A motor is bolted to an oil-filled gear case by a round flange, and this joint must keep oil in and wash-down water out.

- Case side: a machined face 203 mm across, with a 165 mm bore. Diameters share the motor's axis.
- Motor side: a machined face 205 mm across, with a spigot of 164.96 mm, 4 mm long. The first 1 mm of the spigot is chamfered.
- The spigot alone centres the motor's pinion on its wheel, so at least 2.5 mm of its full diameter must stay in the bore.
- Eight M8 screws on a 184 mm circle, evenly spaced.
- Gear oil VG 320 stands 13 mm above the lowest point of the bore and is splashed elsewhere. The case is vented.
- Needed: 3,000 a year.

Whatever this seal takes in thickness, the spigot loses in guidance. It has 3 mm of full diameter and must keep 2.5, so the clamped seal may be 0.5 mm thick at most. Aramid paper of 0.5 mm, squeezed to about 0.45, leaves 2.55 mm. A 2 mm sheet would leave little more than 1 mm.

Both faces are machined and the oil stands only 13 mm deep against the joint, so thin paper can seal it. It bears the oil, and it hardly settles under the screws.

The ring is 203 mm outside, level with the smaller of the two faces, so no edge sticks out to soak up water. Inside it is 166 mm, which clears the spigot by 0.5 mm all round, so the paper isn't pinched when the motor slides in. Eight 9 mm holes clear the screws. They leave 4.5 mm of paper on the oil side and 5 mm outside. A steel-rule die cuts it in one stroke.

The part in OpenSCAD (millimetres):

```openscad
// Flange gasket.

$fn = 256;

PAPER_SHEET = 0.5;
FLANGE_R = 103;
FLANGE_BEVEL = 1.5;
SPIGOT_D = 165;
FLANGE_CIRCLE = 184;
FLANGE_SCREWS = 8;

module flange_screw_places() {
    for (k = [0 : FLANGE_SCREWS - 1])
        rotate((k + 0.5) * 360 / FLANGE_SCREWS)
            translate([FLANGE_CIRCLE / 2, 0])
                children();
}

module gasket() {
    linear_extrude(PAPER_SHEET)
        difference() {
            circle(FLANGE_R - FLANGE_BEVEL);
            circle(SPIGOT_D / 2 + 0.5);
            flange_screw_places()
                circle(4.5);
        }
}

gasket();
```
